- Rear left quarter of the cover over a robot's wheeled base. Datum: base centre on the ground; x left, y rearward, z up.
- Stands on a steel deck: top z 160, edges x 251 and y 326, corner radius 114. The deck has 4.5 mm holes at (130, 60), (244, 143), (100, 319), and a tab with an M3 thread, outer face x 251, at y 200, z 173.
- Neighbouring quarters meet it at x = 0 and y = 0; together they must look like one skin.
- The leg needs x < 112, y < 285 free. Wheel posts reach z 285 at (180, 289) and (226, 161).
- A lift-off side panel fills y < 136 outward of x 143. Its hook fills x 146 to 150, y < 50, down to z 329.
- Rear wall: 22 mm stop button at x 60, z 210. Side wall: lamps with 6 mm stems at y 174, z 208 and 222.
- Behind the leg's space, a 4 mm cable crosses x = 0 at y 310, z 190.
- 50 a year; indoor knocks.

Fifty shells a year do not repay a mould for a shape with a well, feet and a gutter, so it is printed in PA12 and painted. The piece is about 256 × 331 × 180 mm with a 3 mm wall.

To look like one skin, the wall is halved at the joints. Its outer half runs to x = 0 and y = 0, and its inner half stops 8.2 mm short, so the neighbour's inner half, which reaches 8 mm across, slides under and is bonded. Ribs back these laps. Line to line, the lap would leave glue and print error no room, so the outer half is 1.3 mm thick there instead of 1.5 mm. That leaves 0.2 mm between the halves and 0.2 mm at the end of the neighbour's.

Three feet, 20 mm high and grown into the walls on ribs, stand over the deck's holes and take thread-forming screws from below. A thin boss meets the side tab. The well's wall starts at x 118, 6 mm clear of the leg's space. A gutter with 0.3 mm play on each side takes the panel's hook.

The top is closed over the steering gear, because a spill would run onto it through any hole there.

The model, in CadQuery:

```python
"""Base shell rear left."""

import math
import cadquery as cq

SEAM = 0.3
BOND = 0.1
BASE_HEM, BASE_PLAN, BASE_WALL, DRAFT = 162, (256, 331, 125), 3, 1 / 60
BASE_DOME = [(282, 254, 329, 123), (301, 242, 300, 114), (319, 216, 243, 98), (333, 184, 172, 74), (342, 148, 84, 50)]
DOME_SLOPES = (45, 62, 72, 76)  # of the wall's normal, above the eaves
WELL_X, WELL_Y, WELL_BEVEL = 118, 294, 12
PANEL_X, PANEL_Y, SIDE_SCREW = 143, 136, (200, 173)  # y, z of the screws near the hem
BELT_Z, BELT_BELOW, BELT_ABOVE, BELT_DEPTH = 246, 14, 11, 4  # a vee groove
LAMP_Y = 174
LAMP_ZS = (208, 222)
LAMP_STEM = 6
CLEAR = {3: 3.4}
SINK = {3: 6.5}
DECK_Z = 160
DECK = (251, 326, 114)
FOOT_IN = 12
FOOT_H = 20
FOOT_YS = (60, 143)
FOOT_X = 100
SHELL_LAP = 8
LAP_PLAY = 0.2  # for glue and print error
HOOK_X, HOOK_HALF, HOOK_Z = (146, 150), 50, 329
BUTTON_X, BUTTON_HEIGHT, PANEL_HOLE = 60, 210, 22  # stop and power buttons, left and right on the base's back
FAR = 700


def polar(radius, angle):
    return radius * math.cos(math.radians(angle)), radius * math.sin(math.radians(angle))


def oblong(z, x, y, radius):
    """Outline of a rounded rectangle; x, y: half its sizes."""
    s = radius * (1 - math.sqrt(0.5))
    return (
        cq.Workplane(origin=(0, 0, z))
        .moveTo(-x, radius - y)
        .threePointArc((s - x, s - y), (radius - x, -y))
        .lineTo(x - radius, -y)
        .threePointArc((x - s, s - y), (x, radius - y))
        .lineTo(x, y - radius)
        .threePointArc((x - s, y - s), (x - radius, y))
        .lineTo(radius - x, y)
        .threePointArc((s - x, y - s), (-x, y - radius))
        .close()
        .val()
    )


def evened(rows, step=9):
    """Rows at even steps, on curves that pass through the given ones and never overshoot them."""
    steps = [math.dist(a, b) for a, b in zip(rows, rows[1:])]
    rates = [[(v - u) / h for u, v in zip(a, b)] for a, b, h in zip(rows, rows[1:], steps)]
    slopes = [rates[0], *([2 * p * q / (p + q) if p * q > 0 else 0 for p, q in zip(a, b)] for a, b in zip(rates, rates[1:])), rates[-1]]
    out, count = [], max(round(sum(steps) / step), 8)
    for i in range(count + 1):
        s, k = i * sum(steps) / count, 0
        while k < len(steps) - 1 and s > steps[k]:
            s, k = s - steps[k], k + 1
        t, h = s / steps[k], steps[k]
        out.append([(1 + 2 * t) * (1 - t) ** 2 * a + t * (1 - t) ** 2 * h * p + t * t * (3 - 2 * t) * b + t * t * (t - 1) * h * q
                    for a, b, p, q in zip(rows[k], rows[k + 1], slopes[k], slopes[k + 1])])
    return out


def base_plan(z, x, y, radius, wall):
    return oblong(z, x - wall, y - wall, radius - wall)


def base_line(z, inset):
    """A line round the base's wall, this far inside it."""
    return base_plan(z, *(size - DRAFT * (z - BASE_HEM) for size in BASE_PLAN), inset)


def base_skin(wall=0):
    eaves = BASE_DOME[0][0] - wall / 2
    belt = [base_line(BELT_Z + up, wall + depth) for up, depth in ((-BELT_BELOW, 0), (0, BELT_DEPTH), (BELT_ABOVE, 0))]
    inward = [polar(wall, slope) for slope in DOME_SLOPES]
    dome = cq.Solid.makeLoft([base_line(eaves, wall), *(base_plan(z - down, *plan, across) for (across, down), (z, *plan) in zip(inward, BASE_DOME[1:]))])
    sides = cq.Solid.makeLoft([base_line(BASE_HEM - wall, wall), *belt, base_line(eaves, wall)], True)
    return cq.Workplane(obj=sides).union(cq.Workplane(obj=dome))


def well(wall=0):
    low, high = BASE_HEM - 1 / DRAFT, 400
    plan = lambda z, by: oblong(z, WELL_X + by, WELL_Y + by, 14 + by)
    pit = cq.Solid.makeLoft([plan(low, wall - 1), plan(high, wall - 1 + DRAFT * (high - low))], True)

    rim = [(-345, 268), *((-y, z) for z, _, y, _ in BASE_DOME[1:]), *((y, z) for z, _, y, _ in BASE_DOME[:1:-1]), (WELL_Y - 6, 325)]  # the bevel follows the dome, and runs out at the rear

    def vee(y, z):
        bottom, top = z - WELL_BEVEL - 22, z - WELL_BEVEL + 40
        points = [(WELL_X - 20, bottom), (WELL_X + 42, top), (-WELL_X - 42, top), (20 - WELL_X, bottom)]
        return cq.Wire.makePolygon([cq.Vector(u, y, v) for u, v in points], close=True)

    bevel = cq.Solid.makeLoft([vee(y, z - 1.6 * wall) for y, z in evened(rim, 24)])
    return pit, bevel


def base_body(wall=0):
    pit, bevel = well(wall)
    return base_skin(wall).cut(cq.Workplane(obj=pit)).cut(cq.Workplane(obj=bevel))


def panel_opening():
    start, end = BASE_HEM - 12, 400
    x, y, more = 400 - PANEL_X - 3, PANEL_Y - 1, DRAFT * (end - start)
    return (
        cq.Workplane(origin=(400, 0, start))
        .rect(2 * x, 2 * y)
        .workplane(offset=end - start)
        .rect(2 * (x + more), 2 * (y + more))
        .loft(ruled=True)
    )


def foot():
    """A boss on a rib, grown into the wall that lies toward +x."""
    wall = FOOT_IN - BASE_WALL / 2
    return (
        cq.Workplane("XZ")
        .polyline([(-5, 0), (wall - 3, 0), (wall, 3), (wall, FOOT_H + 12), (-5, FOOT_H)])
        .close()
        .extrude(6, both=True)
        .cut(cq.Workplane().circle(3.3 / 2).extrude(16))
    )


def seam_ribs():
    """Back the laps between the shell's quarters; at the end they tie the well to the outer wall, over an opening for the cables."""
    width = SHELL_LAP + 2 * BASE_WALL
    opening = cq.Workplane(origin=(-BASE_WALL, WELL_Y + 9, BASE_HEM)).box(
        width, BASE_PLAN[1] - 11 - (WELL_Y + 9), BASE_DOME[0][0] - BASE_HEM, centered=False)
    end = cq.Workplane(origin=(-BASE_WALL, 0, BASE_HEM)).box(width, FAR, FAR, centered=False).cut(opening)
    side = cq.Workplane(origin=(WELL_X, -BASE_WALL, BASE_HEM)).box(9, width, FAR, centered=False)
    inside = base_body(BASE_WALL / 2)
    return inside.intersect(end), inside.intersect(side)


def wall_hole(origin, x_dir, way, diameter):
    """Square to the base's drafted outside."""
    plane = cq.Plane(origin, x_dir, (way[0], way[1], DRAFT))
    return cq.Workplane(plane).workplane(offset=-8).circle(diameter / 2).extrude(9)


def base_shell():
    """The shell, with the fittings of its rear left quarter."""
    (inner, outer), top = HOOK_X, BASE_DOME[-1][0]
    gutter = (
        cq.Workplane("XZ")
        .polyline([(inner - 9, HOOK_Z - 3), (outer + 4, HOOK_Z - 3), (outer + 4, HOOK_Z + 6), (outer + SEAM, HOOK_Z + 6), (outer + SEAM, HOOK_Z), (inner - SEAM, HOOK_Z),
                   (inner - SEAM, HOOK_Z + 8), (PANEL_X - 2, HOOK_Z + 8), (PANEL_X - 2, top - 1), (inner - 9, top - 1)])
        .close()
        .extrude(HOOK_HALF, both=True)
    )
    shell = base_body().cut(base_body(BASE_WALL)).cut(panel_opening()).union(gutter)

    for x, y, angle in ((WELL_X + FOOT_IN, FOOT_YS[0], 180), (BASE_PLAN[0] - FOOT_IN, FOOT_YS[1], 0), (FOOT_X, BASE_PLAN[1] - FOOT_IN, 90)):
        shell = shell.union(foot().rotate((0, 0, 0), (0, 0, 1), angle).translate((x, y, DECK_Z)))
    for rib in seam_ribs():
        shell = shell.union(rib)

    # Clearance hole through the floor of a boss, with a well for the head
    boss = cq.Workplane("YZ", origin=(DECK[0], *SIDE_SCREW))
    shell = (
        shell.union(boss.circle(12 / 2).extrude(3))
        .cut(boss.workplane(offset=-0.5).circle(CLEAR[3] / 2).extrude(3.5))
        .cut(boss.workplane(offset=2.5).circle(SINK[3] / 2).extrude(7.5))
    )

    for z in LAMP_ZS:
        spot = (BASE_PLAN[0] - DRAFT * (z - BASE_HEM), LAMP_Y, z)
        shell = shell.cut(wall_hole(spot, (0, 1, 0), (1, 0), LAMP_STEM + 2 * BOND))
    spot = (BUTTON_X, BASE_PLAN[1] - DRAFT * (BUTTON_HEIGHT - BASE_HEM), BUTTON_HEIGHT)
    return shell.cut(wall_hole(spot, (-1, 0, 0), (0, 1), PANEL_HOLE + 0.5))


def within(start):
    return cq.Workplane(origin=(start, start, 0)).box(FAR, FAR, FAR, centered=False)


# Four quarters fit the printer; their laps are bonded, filled and painted over
end = SHELL_LAP + LAP_PLAY
lap = base_body(BASE_WALL / 2 - LAP_PLAY).cut(within(end))  # thins the outer half over the neighbours' inner halves
result = base_shell().intersect(within(0)).cut(lap)
```
